- Front half of a small electronics box on a router's knife head. Users see it and press its switch.
- Datum: middle of the box's back, Y up, Z out. The rear half is 50 x 72.5 mm with 2 mm walls and ends at z = 14.
- It has screw posts for 3 x 25 mm thread-forming screws at (±22, ±33.25), with pilot holes down to z = 1.5.
- Fan: 40 x 40 x 10 mm, screws on a 32 mm square, hub 21 and throat 38 mm. It's centred at (0, 0), draws air in from the front and has to clear the leads over the middle of the board, up to z = 16.
- Rocker switch: snap-in body 19 x 12.7 mm, for a 2 mm panel, centred at (−3.3, −27.2).
- Socket: 39.2 x 12.5 mm, through the top wall, centred at z = 15.25.
- Fingers must stay out of the fan; 300 a year.

The fan sets the depth: 10 mm of fan behind a 2 mm front, clear of the board's leads, puts the face at z = 29 and makes the lid 15 mm deep. It is powder-printed in PA12, face down, because a mould would not pay at this number.

The grille copies the fan. It is a ring from 22 to 38 mm, since air passes only between hub and throat, and 22 spokes of 1.5 mm keep each opening to 3.9 mm at its widest. That keeps fingers out: the blades run about 3 mm behind the face, and for slots up to 4 mm ISO 13857 asks for 2 mm. Fourteen spokes would let more air through, but their openings of about 7 mm would need at least 15 mm behind them.

The switch hole is 19.5 x 13.2 mm, 0.25 mm a side over the body, in a 2 mm wall that its barbs snap behind.

Screw heads sink 2 mm into the face, which uses up the whole wall. A wider pad, 2 mm deep, stands under each head. Two 50 mm lips reach 2 mm into the rear half and line the sides up. The top wall is cut away round the socket with 0.25 mm to spare.

The model, in FreeCAD:

```python
"""Box lid. The shell with the grille and the switch's hole. Origin: the middle of the box's back, so the lid's rim is at z = 14."""

import math

import FreeCAD as App
import Part
from FreeCAD import Vector

M3_CLEAR = 3.4
LEAD_IN = 0.3
PRINT_GAP = 0.25
BOX_W, BOX_H, BOX_R, BOX_EDGE = 50, 72.5, 3, 2
BASE_H, LID_H, WALL = 14, 15, 2
BOX_D = BASE_H + LID_H
CORNER_SCREWS = (BOX_W - 2 * BOX_R, BOX_H - 2 * BOX_R)
HEAD_ROOM_D, HEAD_ROOM = 7, 2
CORNER_PAD = 1.8
CORNER_PAD_H = 2
POST_OPENING = 2.6
LIP_T, LIP_L, LIP_H = 1.2, 50, 2
GRILLE_IN, GRILLE_OUT, SPOKES, SPOKE_W, GRILLE_R = 11, 19, 22, 1.5, 0.5  # openings under 4 mm keep fingers off the blades
FAN_SCREWS = 32
SWITCH_AT = (-3.3, -27.2)
SWITCH_BODY = (19, 12.7, 11)
DSUB_Z = 15.25
DSUB_FLANGE = (39.2, 12.5, 1)


def centred_box(w, h, d, x, y, z):
    """A box with its middle at x, y and its underside at z."""
    return Part.makeBox(w, h, d, Vector(x - w / 2, y - h / 2, z))


def round_uprights(shape, r):
    return shape.makeFillet(r, [e for e in shape.Edges if e.BoundBox.ZLength > 1])


def bore(spots, d, depth):
    """Holes that go down into the lid's face."""
    return [Part.makeCylinder(d / 2, depth, Vector(x, y, BOX_D - depth)) for x, y in spots]


def square(w, h):
    return [(i * w / 2, j * h / 2) for i in (-1, 1) for j in (-1, 1)]


def box_room(height, pad=0.0):
    """The inside of the box, less its four corner posts."""
    room = centred_box(BOX_W - 2 * WALL, BOX_H - 2 * WALL, height, 0, 0, BASE_H)
    side = 4 * BOX_R + 2 * pad
    posts = [round_uprights(centred_box(side, side, height, x, y, BASE_H), BOX_R + pad) for x, y in square(BOX_W, BOX_H)]
    return room.cut(posts)


def cut_socket_window(shape):
    """The way for the socket's housing, through the top wall and past two posts, which it lays open to their screws."""
    top, high = BOX_H / 2, DSUB_FLANGE[1] + 2 * PRINT_GAP
    low = DSUB_Z - high / 2
    shape = shape.cut(centred_box(DSUB_FLANGE[0] + 2 * PRINT_GAP, 2 * BOX_R, high, 0, top - BOX_R, low))
    return shape.cut(centred_box(CORNER_SCREWS[0], POST_OPENING, high, 0, top - BOX_R, low))


def grille_opening():
    """The opening between two spokes, on the +X side."""
    def corner(r, side):
        angle = side * (math.pi / SPOKES - math.asin(SPOKE_W / 2 / r))
        return Vector(r * math.cos(angle), r * math.sin(angle), ceiling)

    a, b = corner(GRILLE_OUT, -1), corner(GRILLE_OUT, 1)
    c, d = corner(GRILLE_IN, 1), corner(GRILLE_IN, -1)
    outline = Part.Wire([
        Part.Arc(a, Vector(GRILLE_OUT, 0, ceiling), b).toShape(),
        Part.LineSegment(b, c).toShape(),
        Part.Arc(c, Vector(GRILLE_IN, 0, ceiling), d).toShape(),
        Part.LineSegment(d, a).toShape(),
    ])
    return round_uprights(Part.Face(outline).extrude(Vector(0, 0, WALL)), GRILLE_R)


ceiling = BOX_D - WALL
opening = grille_opening()
grille = [opening.rotated(Vector(0, 0, 0), Vector(0, 0, 1), i * 360 / SPOKES) for i in range(SPOKES)]

lid = round_uprights(centred_box(BOX_W, BOX_H, LID_H, 0, 0, BASE_H), BOX_R)
lid = lid.makeFillet(BOX_EDGE, [e for e in lid.Edges if e.CenterOfMass.z > BOX_D - 0.01])
lid = lid.cut(box_room(ceiling - CORNER_PAD_H - BASE_H))
lid = lid.cut(box_room(ceiling - BASE_H, CORNER_PAD))
lid = cut_socket_window(lid)

# Two lips locate it in the base
inner = BOX_W / 2 - WALL
profile = [
    (inner - PRINT_GAP - LIP_T, BASE_H - LIP_H),
    (inner - PRINT_GAP - LEAD_IN, BASE_H - LIP_H),
    (inner - PRINT_GAP, BASE_H - LIP_H + LEAD_IN),
    (inner - PRINT_GAP, BASE_H),
    (inner, BASE_H),
    (inner, BASE_H + 2 * LIP_H),
    (inner - PRINT_GAP - LIP_T, BASE_H + LIP_H),
]
points = [Vector(x, -LIP_L / 2, z) for x, z in profile]
lip = Part.Face(Part.makePolygon(points + points[:1])).extrude(Vector(0, LIP_L, 0))
lid = lid.multiFuse([lip, lip.mirror(Vector(0, 0, 0), Vector(1, 0, 0))]).removeSplitter()

lid = lid.cut(bore(square(*CORNER_SCREWS), HEAD_ROOM_D, HEAD_ROOM))
lid = lid.cut(bore(square(*CORNER_SCREWS), M3_CLEAR, LID_H))
lid = lid.cut(bore(square(FAN_SCREWS, FAN_SCREWS), M3_CLEAR, WALL))
lid = lid.cut(grille)
lid = lid.cut(centred_box(SWITCH_BODY[0] + 2 * PRINT_GAP, SWITCH_BODY[1] + 2 * PRINT_GAP, WALL, *SWITCH_AT, ceiling))

result = lid.removeSplitter()
Part.show(result)
```
